The left side of a tracked robot's explosion-proof steel hull needs a seat for its front running gear. It lies on an 8 mm side plate that must not be pierced.

Datum: front pivot axis; y rearward, z up, mm.
- Pivot shafts at (0, 0) and (66, 83): heads 43.9 across, sunk 10.5; round each, four M8 screws on a 58 square, entering 9.
- Damper brackets at (31, 166) and (104, 168): four M8 on a 39 square, entering 9, and two 10 mm dowels at y ±20, entering 10.5.
- The front bracket bears 4.1 kN, 95 out from its seat and 42 off its axis.
- All positions must be true to the drive axis at (686, 43).
- Stiffen the plate for a 10 bar test. Floor ribs end on it at y = -9 and 124; floor at z = -58, deck frame at 207.
- 60 a year.

The seat has to be accurate on a hull that moves when it is welded. So the outline is laser-cut from S355, which welds to the side plate all round. Face and holes are cut after stress relief, from the drive axis.

Finished thickness is 11, which sinks the shafts' 10.5 heads with 0.5 to spare. Behind every thread, dowel hole and head bore is a relief 3 deep, so no tool cuts the side plate. That leaves 8 mm of thread and dowel seat. The front bracket's twist puts 4.1 × 42 / 40 = 4.3 kN on each dowel, or 54 MPa on a 10 × 8 seat.

The outline follows the four hole patterns, and two legs run down to the floor ribs, so that pad and ribs stiffen the side together. Two counterbored holes, hidden under the brackets, hold the pad while it is handled.

The model, in build123d:

```python
"""Front pad. x runs rearward, y up, and z outward from the side plate; the brief's datum, the front pivot axis, lies at x = -226, y = 181."""

from functools import cache
from build123d import *

def corners(a, b, about=(0, 0)):
    return [(about[0] + u * a / 2, about[1] + v * b / 2) for u in (-1, 1) for v in (-1, 1)]


EDGE = 0.5  # lead-in chamfer
PIVOT = [(-226, 181), (-160, 264), (83, 221)]
BLOCK = [(-195, 347), (-122, 349), (174, 342)]
PIVOT_HOLES = 58
PIVOT_HEAD = 44
BLOCK_HOLES = 39
BLOCK_DOWELS, DOWEL = [(-20, 0), (20, 0)], (10, 12, 10)  # they take the dampers' twist: size in the pad, size and length in the block
PAD_T = 11
FLOOR_Z = 123
DECK_Z = 408
FRAME_T = 20
FRAME_Z = DECK_Z - FRAME_T
RAIL_Y = (-235, -102)
PAD_FOOT, PAD_KNEE, PAD_LEG = FLOOR_Z + 1, 200, 17
RELIEF_DEEP, RELIEFS = 3, {8: 13, DOWEL[0]: 15, PIVOT_HEAD: 50}  # behind each hole, so that no tool cuts the side plate
TOOLING, TOOLING_DEEP = (6.5, 14), 5  # two counterbored holes in each pad, under its blocks, to hold it by
FRONT_TOOLING = BLOCK[:2]
FRONT_PAD = [(-266, PAD_FOOT), (-186, PAD_FOOT), (-186, PAD_KNEE), (-150, PAD_KNEE), (RAIL_Y[1] - PAD_LEG, PAD_FOOT), (RAIL_Y[1] + PAD_LEG, PAD_FOOT), (-120, 225), (-120, 310),
             (-91, 318), (-91, FRAME_Z), (-226, FRAME_Z), (-226, 316), (-200, 304), (-200, 235), (-266, 221)]


def steps(z, *rows):
    """Corner points (diameter, z) of a stepped shaft or bore that begins at z; each row is a diameter and where it ends."""
    points = []
    for d, end in rows:
        points += [(d, z), (d, end)]
        z = end
    return points


def half_section(outside, bore=None, edge=EDGE):
    """The half section of a round piece, with its square outer corners chamfered."""
    bore = bore or [(0, outside[0][1]), (0, outside[-1][1])]
    plain = [Vector(d / 2, 0, z) for d, z in outside + bore[::-1]]
    plain = [p for p, q in zip(plain, plain[1:] + plain[:1]) if (p - q).length > 1e-6]
    points = []
    for a, p, b in zip(plain[-1:] + plain, plain, plain[1:] + plain[:1]):
        u, v = (p - a).normalized(), (b - p).normalized()
        broken = edge and p.X > 0 and u.X * v.Z - u.Z * v.X > 0.99 and min((p - a).length, (b - p).length) > 1.9 * edge
        points += [p - u * edge, p + v * edge] if broken else [p]
    return Face(Wire.make_polygon(points))


def bore(*rows, lead=0):
    """A stepped hole down from each current location; each row is a diameter and its depth."""
    points = steps(0, *((d, -depth) for d, depth in rows))
    if lead:
        points[:1] = [(rows[0][0] + 2 * lead, 0), (rows[0][0], -lead)]
    add(Solid.revolve(half_section(points[::-1], edge=0), 360, Axis.Z), mode=Mode.SUBTRACT)


def at(points, z=0):
    return Locations(*[(*p, z) for p in points])


def under(points, z=0):
    """Places on an underside, for holes that run upward."""
    return Locations(*[Location((*p, z), (180, 0, 0)) for p in points])


def pad(outline, stations, tooling, more=()):
    """Welded all round onto a side plate, which shuts its threads and seats from behind. Its face and holes are cut after that, from the drive's axis."""
    holes = {
        PIVOT_HEAD: [PIVOT[k] for k in stations],
        8: [*more, *[p for k in stations for p in corners(PIVOT_HOLES, PIVOT_HOLES, PIVOT[k]) + corners(BLOCK_HOLES, BLOCK_HOLES, BLOCK[k])]],
        DOWEL[0]: [(BLOCK[k][0] + u, BLOCK[k][1] + v) for k in stations for u, v in BLOCK_DOWELS],
    }
    hole, sink = TOOLING
    drilled = [(hole, -PAD_T), (hole, 0.3 * (hole - sink) - TOOLING_DEEP), (sink, -TOOLING_DEEP), (sink, 0)]
    with BuildPart() as plate:
        with BuildSketch() as shape:
            Polygon(*outline, align=None)
            fillet(shape.vertices(), 4)
        extrude(amount=PAD_T)
        for d, points in holes.items():
            with under(points):
                bore((RELIEFS[d], RELIEF_DEEP), (d, PAD_T))
        with at(tooling, PAD_T):
            add(Solid.revolve(half_section(drilled, edge=0), 360, Axis.Z), mode=Mode.SUBTRACT)
    return plate.part


@cache
def make_front_pad():
    return pad(FRONT_PAD, (0, 1), FRONT_TOOLING)


result = make_front_pad()
```
